A carriage crosses a spray booth from front to rear, and a small vertical air slide with the spray valve hangs below it. This part joins the two. Datum: the middle of the carriage's four screw holes, on its upright face.

- Carriage: M5 threads 28 mm to each side, 49 mm up and down. The upper pair also holds a 2 mm bracket.
- Slide: body 44 mm wide and 135 mm high, centred 176.5 mm below the datum. It has M4 threads on a 28 × 100 mm pattern, 10 mm deep, in its back.
- The carriage ends 54 mm below the datum. Behind the plane of its face, 16 mm is free.
- Slide, valve and the plate between them weigh up to 2.7 kg, centred at most 50 mm out from this part. The carriage reverses at 8 m/s².
- Solvent mist.
- One per machine, 120 machines a year.

All the mass here is moved at every pass, so the part is a flat plate of 6061-T6, 8 mm thick, cut by laser and drilled; the bare alloy does not rust in the mist.

It lies in the plane of travel. Reversing therefore bends it edgewise, its stiff way, and twists it only a little. The offset of slide and valve bends it flatwise: 2.7 kg × 9.81 × 50 mm = 1,324 N mm. Across the 44 mm width, less two screw holes, that is about 3.5 MPa.

The top is 80 mm wide for the carriage's screws. Below them the plate tapers to 44 mm, the width of the slide, since more would only add weight. It ends 240 mm below the datum, under the slide's lower screws.

Those screws enter from behind, below the carriage, where their heads have room. M4 × 16 screws pass the plate and hold 8 mm in the slide.

The model, in build123d:

```python
"""Head plate. Origin between the carriage's screws, on the face toward the slide: 8 mm out from the datum. y points up, z away from the carriage."""

from build123d import *

UP = (0, 0, 1)
RIGHT = (1, 0, 0)
BELOW = (Align.CENTER, Align.CENTER, Align.MAX)
BOTH = (-1, 1)
CLEAR = {3: 3.4, 4: 4.5, 5: 5.5, 6: 6.6, 8: 9}  # ISO 273 medium
MODULE_Z = 1274
HEAD_BOLTS, HEAD_PLATE, HEAD_PLATE_Z0 = (98, 56), (80, 8), 1034
SLIDE = (22, 44, 135)
SLIDE_Z0 = 1030
SLIDE_BOLTS = (28, 100)


def facing(at, way, along=None):
    """A place whose z points along way. On a wall, y points up."""
    return Location(Plane(at, x_dir=along or (Vector(UP).cross(Vector(way)) if not way[2] else RIGHT), z_dir=way))


def corners(a, b):
    return [(i * a / 2, j * b / 2) for i in BOTH for j in BOTH]


def holes(places, way, d, depth):
    """Holes into the face that looks along way."""
    with Locations(*[facing(p, way) for p in places]):
        Cylinder(d / 2, depth, align=BELOW, mode=Mode.SUBTRACT)


def on_face(points, z=0):
    return [(u, v, z) for u, v in points]


SLIDE_Z = SLIDE_Z0 + SLIDE[2] / 2

(w, t), top, foot = HEAD_PLATE, HEAD_BOLTS[0] / 2 + 9, HEAD_PLATE_Z0 - MODULE_Z
half = [(SLIDE[1] / 2, foot), (SLIDE[1] / 2, -top - 40), (w / 2, -top), (w / 2, top)]
with BuildPart() as plate:
    with BuildSketch() as outline:
        Polygon(*half, *[(-u, v) for u, v in reversed(half)], align=None)
        fillet(outline.vertices(), 4)
    extrude(amount=-t)
    holes(on_face(corners(*HEAD_BOLTS[::-1])), UP, CLEAR[5], t)
    holes([(u, SLIDE_Z + v - MODULE_Z, 0) for u, v in corners(*SLIDE_BOLTS)], UP, CLEAR[4], t)

result = plate.part
```
